- Closes the end of a rain gutter on an outdoor cabinet. One pattern should serve both ends.
- Gutter: U of 1.5 mm steel sheet, 27.5 mm wide outside, inner leg 14 mm high, outer leg 50 mm. It belongs to a welded frame that is coated afterwards.
- Datum: the gutter's underside and the outside of its inner leg.
- Low end: a drain spout, 12 mm outside and 10 mm inside, sits 10 mm from the inner leg and must empty the gutter to its floor.
- High end: a heating cable enters 10 mm from the inner leg, through a stock grommet for a 12 mm hole in a 3 mm panel. Water must not leave there.
- Load: standing water only; rain and frost.
- 800 a year.

The joint must hold water and survive coating, so this is a plate of the gutter's own steel, laser cut and welded across its end. It is 3 mm thick because the grommet needs that panel.

It covers the full 27.5 mm width and is 19 mm high. At the low end it hangs 3 mm below the gutter, and its top stands 2 mm above the 14 mm leg. The single 12.2 mm hole then lies 6.5 mm above the underside, which puts the bottom of the spout's 10 mm bore level with the 1.5 mm floor. No puddle stays behind. A 12 mm hole would have no play round the 12 mm spout, and a tube 0.1 mm over size would not go in. The hole is therefore cut 12.2 mm, which still suits the grommet.

At the high end the same plate is welded 3 mm higher, flush with the underside. The lower edge of the 12.2 mm hole is now 1.9 mm above the floor, so running water passes below the cable. The plate is flat, so it can be turned over for the other side of the cabinet.

CAD program (build123d, mm):

```python
"""Gutter end. Dams a gutter. Its hole takes the spout at the low end, and the heating cable at the high end."""

from build123d import *

HIGH = (Align.CENTER, Align.CENTER, Align.MAX)
GUTTER_WIDE = 27.5
GUTTER_LEGS = (14, 50)
GUTTER_END_THICK = 3
GUTTER_END_LAP = 3
SPOUT_D = 12
SPOUT_PLAY = 0.2  # lets in a tube that is slightly over size; the grommet still fits
SPOUT_AT = (10, 6.5)


def bore(places, diameter, depth):
    """Holes down from each place, in the part that is being built."""
    with Locations(*places):
        Cylinder(diameter / 2, depth, align=HIGH, mode=Mode.SUBTRACT)


def block(x, y, z, mode=Mode.ADD):
    """A box between pairs of coordinates."""
    with Locations((sum(x) / 2, sum(y) / 2, sum(z) / 2)):
        Box(abs(x[1] - x[0]), abs(y[1] - y[0]), abs(z[1] - z[0]), mode=mode)


with BuildPart() as end:
    block((0, GUTTER_WIDE), (-GUTTER_END_LAP, GUTTER_LEGS[0] + 2), (-GUTTER_END_THICK / 2, GUTTER_END_THICK / 2))
    bore([Pos(*SPOUT_AT, GUTTER_END_THICK / 2)], SPOUT_D + SPOUT_PLAY, GUTTER_END_THICK)

result = end.part
```
